Five carbon rods of 0.8 mm meet at one corner of a spinning 35 g drone's frame. This part joins them. Datum: the joint's centre, z up.

- Two level rods end here. They pass through (0, -0.2, -1.1) towards (-0.90, 0.44, 0), and through (1.4, 0.3, -0.6) towards (-0.21, 0.98, 0).
- Three sloping rods pass through (0.3, 0.4, 2.4) towards (-0.84, -0.06, 0.54), through (1.2, -1.1, 1.6) towards (0.43, 0.25, 0.87), and through (-0.4, -0.3, 1.4) towards (0.16, -0.89, 0.43).
- The sloping rods go in last, when the parts at both their ends are already fixed.
- Each rod may push or pull with 15 N.
- The craft is set down on this corner, at z = -2.5.
- Indoor use; ten a year.

Ten small pieces a year with five odd angles suit powder printing in PA12, followed by hand drilling.

The body is a 5 mm ball with a 4.6 mm crown 2 mm higher, where the sloping rods cross. A 3 mm round flat at z = -2.5 takes the setting down. Each rod leaves through a boss that tapers from 2.8 to 2.4 mm, which keeps 0.75 mm of wall round the bore just behind its lead-in. Only the second level rod's boss has less: the rear lead-in of the third sloping bore nicks it and leaves about 0.6 mm on that side.

The level rods stop in blind bores. The sloping ones need through bores, because they can only be fed in from behind. Their axes miss one another by about 1.4 mm, so roughly 0.5 mm of nylon stays between the 0.9 mm bores.

The bores leave 0.05 mm round the rod for thin cyanoacrylate. The shortest grip, without the 0.3 mm lead-in, is 3.2 mm, where 15 N gives 15/(π × 0.8 × 3.2) = 1.9 MPa of shear.

The model, in build123d:

```python
"""Front node."""

from build123d import *

DOWN = (Align.CENTER, Align.CENTER, Align.MAX)
GLUE = 0.05  # bond line
NODE_D, NODE_RISE, NODE_CROWN_D = 5, 2, 4.6  # the struts cross in the crown, NODE_RISE above the node's centre
NODE_FLAT_D = 3  # the finished craft is set down on these flats
NODE_LEFT = Location((-12.8, -0.7, NODE_D / 2))
NODE_REAR = Location((5.5, 10.5, NODE_D / 2))
NODE_FRONT = Location((10.3, -12.7, NODE_D / 2))
LEFT_CELL = Location((-52.1, -0.8, 43.2), (-20, 20, -53.5))
REAR_CELL = Location((6.3, 44.6, 29.2), (2, 26, 29))
MOTOR = Location((37.6, 7.3, 63))
WEIGHT = Location((19, -63.5, 28.2))
SPUR_TIP = (-50, 27, 2.5)
ROD_STEP = 0.1
SOCKET_D, SOCKET_LEAD, DRILL_POINT = 0.9, 0.3, 0.27  # every socket is a drilled bore, closed all round the rod
BOSS_TIP_D, BOSS_ROOT_D = 2.4, 2.8
SETBACK = 1.3  # a rod stops this far short of the point where rods meet, unless its end sets its own stop
CELL_L = 35
CELL_T = 5
CELL_TAPE = 5
CELL_FACE = CELL_T / 2 + GLUE
PAD_D = 8
TAPE_MARGIN = 0.3
PADS = {
    "Far pad": LEFT_CELL * Pos(CELL_TAPE - CELL_L / 2 + TAPE_MARGIN + PAD_D / 2, 2.2, CELL_FACE),
    "Near pad": LEFT_CELL * Pos(5.5, 4.5, CELL_FACE),
    "Rear pad": REAR_CELL * Pos(-8, 2, CELL_FACE),
}
PAD_KNOB, FAR_KNOB = (0, -1, 1.5), (-1.4, -1.8, 2.1)
SADDLE_KNOBS = [(-7, -0.5, -4.2), (13, -1, -4.8), (15.5, -3.2, -4.2)]
CRADLE_KNOBS = [(-15.2, -1.5, -4.8), (-5, -7.5, -4.6)]
FRAMES = {"Left node": NODE_LEFT, "Rear node": NODE_REAR, "Front node": NODE_FRONT, "Cell saddle": LEFT_CELL,
          "Board cradle": REAR_CELL, "Motor mount": MOTOR, "Weight shell": WEIGHT, **PADS}


def end(piece, point=(0, 0, 0), reach=3.8, stop=SETBACK, spare=GLUE, through=False):
    """A rod's end: it aims at point, stops at stop and leaves its boss at reach; its bore is spare deeper, or goes through."""
    return dict(piece=piece, point=Vector(point), reach=reach, stop=stop, spare=spare, through=through)


def fed(piece, point, reach, tail):
    """The rod is fed in through this node from behind, and ends flush at tail beyond point; the bores of a node pass one another with a wall between"""
    return end(piece, point, reach, -tail, through=True)


RODS = {
    "Front triangle rod": (end("Front node", (0, -0.2, -1.1), reach=3.9, stop=-0.2), end("Left node", (0.1, -1, -1.1), reach=3.2, stop=-0.4)),
    "Right triangle rod": (end("Front node", (1.4, 0.3, -0.6), reach=3.6, stop=0.1), end("Rear node", (1.2, 0.1, -0.6), reach=3.7, stop=-0.8)),
    "Rear triangle rod": (fed("Rear node", (-0.6, 1.1, -1.1), 3.5, 1.8), end("Left node", (-0.4, 1.1, -1.1), reach=3.8, stop=-0.5)),
    "Left cell strut": (fed("Left node", (-0.8, -0.2, 1.3), 3.6, 4.1), end("Cell saddle", SADDLE_KNOBS[1], stop=-0.5)),
    "Front cell strut": (fed("Front node", (0.3, 0.4, 2.4), 4.1, 2.7), end("Cell saddle", SADDLE_KNOBS[2], stop=-0.5)),
    "Rear cell strut": (fed("Rear node", (-0.1, 0, 1.9), 3.9, 2.7), end("Cell saddle", SADDLE_KNOBS[0], stop=-0.5)),
    "Rear board strut": (fed("Rear node", (-0.2, -1, 3.2), 3.3, 2.3), end("Board cradle", CRADLE_KNOBS[1], reach=6.5, stop=1)),
    "Left board strut": (fed("Left node", (1.1, 0, 1.7), 4.2, 4.6), end("Board cradle", CRADLE_KNOBS[0], reach=5.4, stop=1.4)),
    "Rear motor strut": (fed("Rear node", (0.7, -1.3, 1.4), 3.6, 3.9), end("Motor mount", (-0.4, -4.2, -3.7), reach=2.8, stop=-1.2)),
    "Front motor strut": (fed("Front node", (1.2, -1.1, 1.6), 4, 3.1), end("Motor mount", (1.2, -5.1, -4), reach=3, stop=-1)),
    "Weight strut": (fed("Front node", (-0.4, -0.3, 1.4), 4, 3.6), end("Weight shell", reach=11.5, stop=7.2)),
    "Weight stay": (end("Weight shell", (-1.7, 0.3, 0.3), reach=12.5, stop=8.2, spare=0.4), end("Motor mount", (1, -6, -1.6), reach=4.8, stop=0.7)),
    # The weight needs this third rod, fast at both ends, to bear the spin: the tie and the spur are two rods, glued where they meet at the left node
    "Weight tie": (fed("Left node", (-1.2, -2, -0.3), 3.2, 3.6), end("Weight shell", (-0.8, -0.8, 1.5), reach=15, stop=10)),
    "Spur rod": (end("Left node", (-1, 0, 0.1), reach=3.2, stop=0.4), end(None, SPUR_TIP, stop=0)),  # ends free and carries nothing
    "Cell tie": (end("Board cradle", CRADLE_KNOBS[0], reach=6, stop=1.4), end("Far pad", FAR_KNOB, reach=5.5, stop=0.5)),
    "Left motor tie": (end("Motor mount", (-5.2, -1.6, -1.7), reach=3.5, stop=0), end("Near pad", PAD_KNOB, reach=5.5, stop=0.5)),
    "Rear motor tie": (end("Motor mount", (-1.2, 4.6, -2.6), reach=4.2, stop=0.2), end("Rear pad", PAD_KNOB, stop=0.3)),
}


def placed(frame, point):
    return (frame * Pos(Vector(point))).position


def turned(frame, way):
    return placed(frame, way) - frame.position


def rod_line(name):
    """Where a rod starts, the way it points, and its cut length."""
    first, last = RODS[name]
    a, b = (placed(FRAMES.get(e["piece"], Location()), e["point"]) for e in (first, last))
    way = (b - a).normalized()
    return a + way * first["stop"], way, ROD_STEP * round(((b - a).length - first["stop"] - last["stop"]) / ROD_STEP)


def sockets(piece):
    """For each rod on a piece: the plane of its mouth (z outward), the boss's length, the bore's depth, and whether it goes through."""
    back, found = FRAMES[piece].inverse(), []
    for name, ends in RODS.items():
        start, way, length = rod_line(name)
        for e, tip, out in zip(ends, (start, start + way * length), (way, -way)):
            if e["piece"] == piece:
                out = turned(back, out)
                mouth = Plane(e["point"] + out * e["reach"], z_dir=out)
                found.append((mouth, e["reach"], (mouth.origin - placed(back, tip)).length + e["spare"], e["through"]))
    return found


def back_mouth(mouth, depth):
    return Plane(mouth.offset(-depth).origin, z_dir=-mouth.z_dir)


def add_bosses(piece):
    for mouth, reach, depth, through in sockets(piece):
        with Locations(mouth):
            Cone(BOSS_ROOT_D / 2, BOSS_TIP_D / 2, reach, align=DOWN)
        if through:
            with Locations(back_mouth(mouth, depth)):
                Cone(BOSS_ROOT_D / 2, BOSS_TIP_D / 2, depth - reach, align=DOWN)


def drill(mouth, d, depth, lead=SOCKET_LEAD):
    """A drilled hole with its point and its lead-in, from a plane whose z points out of it."""
    r = d / 2
    with BuildSketch(mouth * Plane.XZ.location) as hole:
        Polygon((0, 1), (0, -depth - DRILL_POINT * d / SOCKET_D), (r, -depth), (r, -lead), (r + lead, 0), (r + lead, 1), align=None)
    revolve(hole.sketch, Axis(mouth.origin, mouth.z_dir), mode=Mode.SUBTRACT)


def cut_sockets(piece):
    for mouth, _, depth, through in sockets(piece):
        drill(mouth, SOCKET_D, depth)
        if through:
            drill(back_mouth(mouth, depth), SOCKET_D, depth / 2)


piece = "Front node"

with BuildPart() as part:
    Sphere(NODE_D / 2)
    Cylinder(NODE_FLAT_D / 2, NODE_D / 2, align=DOWN)
    with Locations((0, 0, NODE_RISE)):
        Sphere(NODE_CROWN_D / 2)
    add_bosses(piece)
    split(bisect_by=Plane.XY.offset(-NODE_D / 2))
    cut_sockets(piece)

result = part.part
```
